On each end of a tilting shaft sits a camera or lamp housing of about 1.5 kg, and this part, inside the housing, joins the two without play; 400 a year. The shaft's end is 17 mm across and 12 mm long beyond a shoulder that lies level with the housing's flat inner wall, and has a keyway 4.05 mm wide on its lower side, cut right through its 2.5 mm wall into a bore full of cables; the drive can put 4 N m on it. Along that wall there is room for 29 mm above and below the shaft's axis, a camera leaves 14 mm between itself and the wall, and tools reach in only from the housing's open ends, along the lens, at right angles to the shaft.

A key alone would rattle and a clamp alone could slip, so the hub does both. A 4 mm hardened pin reaches 2 mm into the keyway and fixes the angle. At 4 N m it carries about 530 N, or 42 MPa in shear. A slit and an M5 pinch screw then take out the play.

The block is 40 x 46 x 12 mm, milled from 6061. Twelve millimetres matches the shaft's end and leaves 2 mm to the camera. It also gives the 5.5 mm screw hole 3.2 mm of metal on each side.

The pinch screw lies along the lens, 18 mm above the shaft, where a long key reaches it through the open end. The slit, 3.5 mm wide, runs from the bore up to the top edge and is cut last, so that the bore stays round while it is machined. The two M4 threads for the housing wall are below the bore, in the solid half, so the wall doesn't hold the jaws apart.

CAD program (FreeCAD, mm):

```python
"""Housing hub: x along the lens, y up, z along the shaft towards the housing's wall.

The origin is on the shaft's axis, 6 mm from that wall.
"""

import FreeCAD as App
import Part
from FreeCAD import Vector

CLEAR = {1.6: 1.8, 3: 3.4, 4: 4.5, 5: 5.5, 6: 6.6, 8: 8.4, 10: 10.5}
LEAD_IN = 0.5
PIN_SEAT = 3.98  # reamed under size for a 4 m6 dowel
SHAFT_END_D = 17
HUB_SIZE, HUB_HOLES, HUB_PINCH, HUB_SLIT = (40, 46, 12), [(-13, -13), (13, -13)], 18, 3.5
UP = Vector(0, 0, 1)
AFT = Vector(-1, 0, 0)
RIGHT = Vector(0, -1, 0)


def spots(points, z=0, out=UP):
    return [(Vector(x, y, z), out) for x, y in points]


def drilled(body, diameter, places, depth):
    return body.cut([Part.makeCylinder(diameter / 2, depth, point, -out) for point, out in places])


def bored(body, diameter, places, depth):
    """Seats with a lead-in."""
    body = drilled(body, diameter, places, depth)
    return body.cut([
        Part.makeCone(diameter / 2 + LEAD_IN, diameter / 2 - LEAD_IN, 2 * LEAD_IN, point, -out)
        for point, out in places
    ])


HUB_SCREW, HUB_PIN = (Vector(-HUB_SIZE[0] / 2, HUB_PINCH, 0), AFT), (Vector(0, -20, 0), RIGHT)


def make_housing_hub():
    hub = Part.makeBox(*HUB_SIZE, Vector(-HUB_SIZE[0] / 2, -20, -HUB_SIZE[2] / 2))
    hub = hub.makeFillet(2, [e for e in hub.Edges if e.BoundBox.ZLength > HUB_SIZE[2] / 2])
    hub = bored(hub, SHAFT_END_D, spots([(0, 0)], HUB_SIZE[2] / 2), HUB_SIZE[2])
    hub = drilled(hub, PIN_SEAT, [HUB_PIN], 20)
    hub = hub.cut(Part.makeBox(HUB_SLIT, HUB_SIZE[1], HUB_SIZE[2], Vector(-HUB_SLIT / 2, 0, -HUB_SIZE[2] / 2)))
    hub = drilled(hub, 4, spots(HUB_HOLES, HUB_SIZE[2] / 2), HUB_SIZE[2])
    hub = drilled(hub, CLEAR[5], [HUB_SCREW], HUB_SIZE[0] / 2)
    hub = drilled(hub, 5, [HUB_SCREW], HUB_SIZE[0])
    return hub


result = make_housing_hub()
Part.show(result)
```
